This slider presses on a cam to hold a hand lever in three positions; two work opposite each other, so 40,000 are needed a year. From the shaft axis, the flanks of the cam's notches would meet at 20.5 mm at the middle position, where they stand at 40°, and at 22 mm at the outer ones, but a 2 mm radius leaves the floors at 21.1 and 22.4 mm; the rounded crests between them reach 27.6 mm. The slider moves radially in a moulded guide 27.2 mm wide and 10.4 mm deep, closed at about 55 mm from the axis. Two springs, 9.5 mm across and 12 mm apart, stand on that closed end and need about 24 mm of length at the middle position. Together they push with 122 N there and about 270 N at a crest. The cam is greased.

The difficulty is length: springs of 24 mm and a guided slider must share the space between cam and guide end. So the springs sink into the slider. Two pockets 10 mm wide, open at the top, start 5.1 mm above the nose's centre, and the body rises beside them to 22 mm. At a crest the nose's centre is at 31.6 mm, so the top reaches 53.6 mm and still clears the end.

The nose has a 4 mm radius and rests on both flanks of a notch, which leaves no play between it and the cam. It stands 6.5 mm out of the body, so the body stays clear of the cam.

The body is 27 mm wide and 10 mm thick, with 2 mm between the pockets and 2.5 mm outside them. All of this is one outline, so it presses straight from powder; sintered and hardened, it resists wear at the nose.

The part in CadQuery (millimetres):

```python
"""Detent follower. The origin is the nose's centre, not the shaft axis; +Y points away from the shaft."""

from math import atan2, cos, radians, sin
import cadquery as cq

THROW = 45
CAM_R = 28
CAM_T = 10
ON_ROOT = 22
CREST = 30  # degrees from the middle position; short of the crest the cam drives the lever back to the middle
ON_HALF = atan2(CAM_R * sin(radians(THROW - CREST)), CAM_R * cos(radians(THROW - CREST)) - ON_ROOT)
FOLLOWER_W, FOLLOWER_L, NOSE_R, NOSE_L = 27, 22, 4, 2.5
SPRING_UP, SPRING_PITCH, POCKET_W = 32, 12, 10  # the two springs' seats in a follower
NOSE_UP = ON_ROOT + NOSE_R / sin(ON_HALF)

nose = (
    cq.Workplane("XY")
    .center(0, NOSE_L)
    .slot2D(2 * NOSE_L + 2 * NOSE_R, 2 * NOSE_R, 90)
    .extrude(CAM_T / 2, both=True)
)
pockets = (
    cq.Workplane("XY")
    .center(0, SPRING_UP - NOSE_UP + FOLLOWER_L / 2)
    .rarray(SPRING_PITCH, 1, 2, 1)
    .rect(POCKET_W, FOLLOWER_L)
    .extrude(CAM_T / 2, both=True)
)
follower = (
    cq.Workplane("XY")
    .center(0, (NOSE_L + FOLLOWER_L) / 2)
    .rect(FOLLOWER_W, FOLLOWER_L - NOSE_L)
    .extrude(CAM_T / 2, both=True)
    .union(nose)
    .cut(pockets)
    .edges("|Z")
    .filter(lambda e: e.Center().y > 1)
    .fillet(0.4)
)

result = follower
```
